The 4,354 kg truck is craned by four M20 eyes in its deck, and the 10 mm deck plate can't take that alone. This part runs under the two eyes of one side and leads their pull into the upright walls.

Measured from the nose, the eyes are at 525 and 1,185 mm. The front wall is 8 mm thick with its front face at 612, and may be slotted at its top edge. The rear wall's front face is at 1,265. The deck plate's underside is flat and passes over both walls. Between the eyes, from 655 to 950, it has an opening whose edge runs 5 mm inboard of the eyes' line. In a level lift each front eye pulls 9 kN and each rear eye 13 kN. We need 80 a year.

A plain length of 50 x 25 flat bar does this, sawn to 770 mm, drilled 17.5 mm twice, welded in and then tapped M20 through deck plate and bar together, so that the eyes screw into both. The program draws these threads as plain 20 mm holes. It starts 30 mm ahead of the front eye, passes through the front wall's slot and butts against the rear wall. Lying flat under the deck plate, it can be welded to it along its whole length. Beside the opening the plate covers only the outer 30 mm of the bar's width, and the inner weld follows the opening's edge.

The rear eye decides the section. It pulls 80 mm from the rear wall on a span of 645: 13 kN x 80 x 565 / 645 = 0.91 kN m. The 20 mm hole leaves 30 mm of width, so the bar alone sees 0.91 kN m / 3,125 mm³ = 291 MPa. That calls for S355 instead of S235. The deck plate welded on top shares the bending and adds the margin that the bar lacks on its own.

CAD program (CadQuery, mm):

```python
"""Lifting bar. Leads two lifting eyes into the bulkhead and the rear wall."""

import cadquery as cq

REAR = 1277
DECK = 1250
PANEL_T = 3
FRAME_T = 10
FRAME_Z = DECK - PANEL_T - FRAME_T
REAR_T = 12
LIFT_Y, LIFT_BAR = 350, (50, 25)  # the bar under the lifting points
LIFT_POINTS = [(x, s * LIFT_Y) for x in (525, 1185) for s in (-1, 1)]

x0, x1 = LIFT_POINTS[0][0] - 30, REAR - REAR_T

result = (
    cq.Workplane("XY", origin=(x0, 0, FRAME_Z - LIFT_BAR[1]))
    .box(x1 - x0, LIFT_BAR[0], LIFT_BAR[1], centered=(False, True, False))
    .faces(">Z")
    .workplane(origin=(0, 0, FRAME_Z))
    .pushPoints([(x, 0) for x, _ in LIFT_POINTS[::2]])
    .hole(20)
)
```
